- Hollow shaft across a microscope's column. It drives the rack that lifts the head, and the fine-focus shaft runs through it.
- Datum: the column's middle; right is positive.
- Rack: module 0.5, 20°, 14 mm wide, centred; pitch line 5.75 mm from the axis.
- Bearings: 10 mm bores, from 25 to 58.5 mm on each side, fitted after the sleeve has passed a 14 mm hole.
- Left knob disc: 8 mm bore, seated at -58.6 mm, reaching to -66.5 mm; M3 set screw at -63 mm.
- Right output gear: 8 mm D-hole, flat 3.44 mm from the axis, from 58.6 to 62.1 mm. The next gear starts at 62.4 mm.
- Fine shaft: 3 mm, in two bushes 4.52 mm across and 5 mm long, one at each end.
- Forced at a stop, the right knob's gears slip at 1,300 N mm. The left knob, 55 mm across, is fixed to the sleeve through its disc and has no slip: the teeth take all that a hand gives.
- Greased, indoors. Yearly need: 2,000.

One piece carries the pinion, both journals and both drive ends, so all of them share an axis. I turn it from 17-4 PH stainless steel, bought as bar in condition H1150, hob the teeth and mill the flats. It needs no plating or later hardening that would alter the fits.

The rack's pitch line calls for 23 teeth, 12.5 mm over the tips, which pass the 14 mm hole. Their roots lie at 10.25 mm, just above the 9.96 mm journals, so the hob runs out without marking them. At 1,300 N mm a tooth takes 1,300 / 5.75 = 226 N, or 226 / (14 x 0.5 x 0.33) = 98 MPa at its root. The left knob has no slip to spare the teeth. In stainless steel 303, which yields at about 240 MPa, they would start to bend at 240 x 2.31 x 5.75 = 3,190 N mm, or 116 N at that knob's rim, and a strong hand can give more. 17-4 PH in condition H1150 yields at 725 MPa, so they take 725 x 2.31 x 5.75 = 9,630 N mm, or 350 N at the rim, which is more than a hand can give there.

Both ends step down to 7.96 mm, and the shoulders locate disc and gear 0.1 mm clear of the bearings. Flats 3.4 mm from the axis carry the torque and leave 1.15 mm of wall over the bush seats. Between the 4.5 mm seats the bore is 4 mm, so the fine shaft touches only its bushes.

The part in FreeCAD (millimetres):

```python
"""Pinion sleeve, of 17-4 PH stainless steel in condition H1150."""

import FreeCAD as App
import Part
from FreeCAD import Vector
from math import acos, cos, pi, radians, sin, tan

EDGE = 0.3
PLAY = 0.04
RACK_M = 0.5
PINION_TEETH = 23
KNOB_Z = 58.5
SLEEVE_D = 10
SLEEVE_END = 8
SLEEVE_FLAT = 3.4
PINION_W = 14
BUSH_D, BUSH_H, SLEEVE_SHOULDER, SLEEVE_ENDS = 4.5, 5, KNOB_Z + 0.1, (-KNOB_Z - 8, KNOB_Z + 3.7)  # the fine shaft runs in the sleeve


def turned(z, outside, inside=(), edge=EDGE):
    """Revolves steps (diameter, up to z) that start at z; a pair of diameters is a cone. Outside corners are chamfered."""
    def steps(rows, z):
        for d, top in rows:
            d0, d1 = d if isinstance(d, tuple) else (d, d)
            yield from (Vector(d0 / 2, 0, z), Vector(d1 / 2, 0, top))
            z = top
    ring = [*steps(outside, z), *list(steps(inside or [(0, outside[-1][1])], z))[::-1]]
    ring, points = [p for p, q in zip(ring, ring[1:] + ring[:1]) if p != q], []
    for a, p, b in zip(ring[-1:] + ring, ring, ring[1:] + ring[:1]):
        u, v = (p - a).normalize(), (b - p).normalize()
        sharp = edge and p.x and u.cross(v).y < -0.99 and min((p - a).Length, (b - p).Length) > 2.5 * edge
        points += [p - u * edge, p + v * edge] if sharp else [p]
    section = Part.Face(Part.makePolygon(points + points[:1]))
    return section.revolve(Vector(0, 0, 0), Vector(0, 0, 1), 360)


def block(x0, x1, y0, y1, z0, z1):
    return Part.makeBox(x1 - x0, y1 - y0, z1 - z0, Vector(x0, y0, z0))


def flank(m, teeth, backlash):
    """(radius, half the tooth's angle) from root to tip, 20 degrees pressure angle."""
    r, involute = m * teeth / 2, lambda a: tan(a) - a
    base = r * cos(radians(20))
    half = (pi * m - 2 * backlash) / (4 * r) + involute(radians(20))
    return [(q, half - involute(acos(min(1, base / q)))) for q in (r - 1.25 * m, r - 0.8 * m, r - 0.4 * m, r, r + m / 2, r + m)]


def cut_teeth(shape, m, teeth, z, height, backlash=0.1):
    """Hobbed teeth, one of them on +x."""
    side = flank(m, teeth, m * backlash)
    tooth = [(q, -a) for q, a in side] + side[::-1]
    points = [Vector(q * cos(a + 2 * pi * k / teeth), q * sin(a + 2 * pi * k / teeth), z) for k in range(teeth) for q, a in tooth]
    gear = Part.Face(Part.makePolygon(points + points[:1])).extrude(Vector(0, 0, height))
    gaps = Part.makeCylinder(m * teeth, height, Vector(0, 0, z)).cut(gear)
    return shape.cut(gaps)


shoulder, (start, end) = SLEEVE_SHOULDER, SLEEVE_ENDS
sleeve = turned(start, [(SLEEVE_END - PLAY, -shoulder), (SLEEVE_D - PLAY, -PINION_W / 2), (RACK_M * (PINION_TEETH + 2), PINION_W / 2), (SLEEVE_D - PLAY, shoulder), (SLEEVE_END - PLAY, end)],
                [(BUSH_D, start + BUSH_H), (4, end - BUSH_H), (BUSH_D, end)], 0.15)
sleeve = cut_teeth(sleeve, RACK_M, PINION_TEETH, -PINION_W / 2, PINION_W)
sleeve = sleeve.cut(block(SLEEVE_FLAT, 5, -5, 5, start, -KNOB_Z - 2))
sleeve = sleeve.cut(block(SLEEVE_FLAT, 5, -5, 5, shoulder, end))

result = sleeve.removeSplitter()
Part.show(result)
```
